Blood is metered in an analyzer by a 3 mm plunger that displaces liquid in this part, at up to 2 bar; 2,000 a year are needed, and air bubbles must be visible. From the mounting face, where four M3 screws enter on a 12 x 45 mm pattern round the plunger's axis, the tip moves between 6.5 and 46.5 mm deep. A PTFE bush guides the plunger: its rim is 7.96 mm across and 2.5 deep with a 20 degree taper down to 7, followed by a 4.5 mm lip that ends at 4.55 and is closed by a 4.5 x 1.5 O-ring; M5 hose barbs serve the far end and one side, for flushing with diluent and hypochlorite.

Clear acrylic shows bubbles, and a block squared from plate and bored from both ends needs no mould. It measures 20 x 52 x 60, just enough to enclose the screw pattern and the stroke.

The seal is at the mouth, so the dose depends on plunger diameter and stroke alone. The bore can then be a plain 3.6 mm drilling, 0.3 mm clear all round. From 21 mm inwards it is 4.2, the drill for the M5 thread at the far end.

At the mouth the O-ring drops free into 8 mm, then a 20 degree lead-in with a rounded edge closes it into a 7 mm seat. Between seat and lip 1.25 mm remains for a 1.5 mm cord, a squeeze of one sixth. The side port enters at 26 mm, past the narrow bore, so flushing sweeps the wide part from there to the outlet. The 5 mm of it behind the port and the narrow bore are dead ends: the plunger must stroke during a flush, and each full stroke changes over half of what they hold.

The part in FreeCAD (millimetres):

```python
"""Sample block."""

import math
import FreeCAD as App
import Part
from FreeCAD import Vector

RIGHT = Vector(1, 0, 0)
UP = Vector(0, 0, 1)
DOWN = Vector(0, 0, -1)
PITCH = {2: 0.4, 2.5: 0.45, 3: 0.5, 4: 0.7, 5: 0.8}


def tan(degrees):
    return math.tan(math.radians(degrees))


PLATE = 2
GLAND, BARREL, CORD, FLUSH_Z = 1.5, (20, 52, 60), 1.5, 26
GUIDE, SEAL_LIP = (2.5, 2.5), (0.75, 2.1)  # wall and length of the two steps of a plunger's bush
SEAL_SEAT, LEAD_IN, LEAD_IN_R = SEAL_LIP[0] + CORD * 5 / 6, 20, 1  # the seat squeezes its O-ring by a sixth; angle and edge radius of its lead-in, to ISO 3601-2
LEAD_IN_Z = GUIDE[1] - (GUIDE[0] - SEAL_SEAT) / tan(LEAD_IN)
SAMPLE_D = 3
BARREL_SCREWS = [Vector(x, y, -GLAND - PLATE) for x in (-6, 6) for y in (-22.5, 22.5)]
FLUSH_PORT = Vector(BARREL[0] / 2, 0, FLUSH_Z)


def rod(d, z0, z1):
    return Part.makeCylinder(d / 2, z1 - z0, Vector(0, 0, z0))


def tapped(place, way, m, depth):
    """A thread and its core hole, from place into the part; way points out of it."""
    return [
        Part.makeCylinder(m / 2, depth, place, -way),
        Part.makeCylinder((m - PITCH[m]) / 2, depth + 1.5, place, -way),
    ]


def port(place, way, reach):
    """An M5 port for a hose barb, and its passage."""
    return tapped(place, way, 5, 5) + [Part.makeCylinder(1.5 / 2, reach, place, -way)]


def seal_pocket(d):
    """The O-ring drops free through the bush's seat, and the lead-in closes it into its own."""
    wide, narrow, deep = d / 2 + GUIDE[0], d / 2 + SEAL_SEAT, GUIDE[1] + SEAL_LIP[1]

    # the rounded edge between the lead-in and the seat
    centre = Vector(narrow + LEAD_IN_R, 0, GUIDE[1] + LEAD_IN_R * tan(LEAD_IN / 2))
    start, middle, end = [
        centre - Vector(math.cos(math.radians(a)), 0, math.sin(math.radians(a))) * LEAD_IN_R
        for a in (LEAD_IN, LEAD_IN / 2, 0)
    ]
    sides = Part.makePolygon([
        end,
        Vector(narrow, 0, deep),
        Vector(0, 0, deep),
        Vector(0, 0, 0),
        Vector(wide, 0, 0),
        Vector(wide, 0, LEAD_IN_Z),
        start,
    ])
    edge = Part.Arc(start, middle, end).toShape()
    profile = Part.Face(Part.Wire(sides.Edges + [edge]))
    return profile.revolve(Vector(0, 0, 0), UP, 360)


x, y, h = BARREL
barrel = Part.makeBox(x, y, h, Vector(-x / 2, -y / 2, 0))

cuts = [
    seal_pocket(SAMPLE_D),
    rod(SAMPLE_D + min(0.9, SAMPLE_D / 5), 0, FLUSH_Z - 4),
    rod(5 - PITCH[5], FLUSH_Z - 5, h),
]
cuts += tapped(Vector(0, 0, h), UP, 5, 5)
cuts += port(FLUSH_PORT, RIGHT, x / 2)
for p in BARREL_SCREWS:
    cuts += tapped(p + Vector(0, 0, GLAND + PLATE), DOWN, 3, 8)

for tool in cuts:
    barrel = barrel.cut(tool)

result = barrel.removeSplitter()
Part.show(result)
```
